- Closes the gap round a gear selector that slides 15 mm along a flat pad on a gearbox. Grease must stay in and plaster dust out.
- Gap between pad and selector: 1.3 mm, give or take 0.23 mm.
- Datum: centre of the selector, x along its travel.
- The selector's rim is 44 x 20 mm with 2.5 mm corners, plus a round tongue of 13 mm diameter centred at x = -22. The seal supports it to the edge.
- A spigot locates the seal inside. It follows the same outline, 2.2 mm further in.
- A 4 mm detent ball passes through to the pad at (16, 6.2).
- It moves with the selector by hand, so drag should be low.
- One per machine, 30,000 a year.

The gap varies by 0.46 mm in all, so the seal has to be soft and clearly thicker than the gap. Soft felt does this, holds grease and slides on the pad. It is cut from sheet with a steel-rule die.

I make it 2 mm thick. In the nominal gap it is squeezed by 0.7 mm, or 35%. In the widest gap, 1.53 mm, it still has 0.47 mm of squeeze. Thicker felt would only add drag.

The ring fills the 2.2 mm between the rim's edge and the spigot. The ball's 4.2 mm hole bites into the inner edge near one corner and leaves 1.7 mm of felt outside it, so the ring stays unbroken.

The model, in CadQuery:

```python
"""Felt seal."""

import cadquery as cq

SELECTOR = (44, 20, 8)
SELECTOR_R = 2.5
TONGUE_D = 13
FELT_T = 2
FELT_RIM = 2.2
DETENT_AT = (16, 6.2)
BALL_D = 4


def selector_plate(inset=0):
    tongue = cq.Workplane("XY", origin=(-SELECTOR[0] / 2, 0, 0)).cylinder(FELT_T, TONGUE_D / 2 - inset)
    return (
        cq.Workplane("XY")
        .box(SELECTOR[0] - 2 * inset, SELECTOR[1] - 2 * inset, FELT_T)
        .edges("|Z")
        .fillet(max(SELECTOR_R - inset, 1))
        .union(tongue)
    )


detent = cq.Workplane("XY", origin=(*DETENT_AT, 0)).cylinder(FELT_T, BALL_D / 2 + 0.1)

felt = selector_plate().cut(selector_plate(FELT_RIM)).cut(detent)

result = felt
```
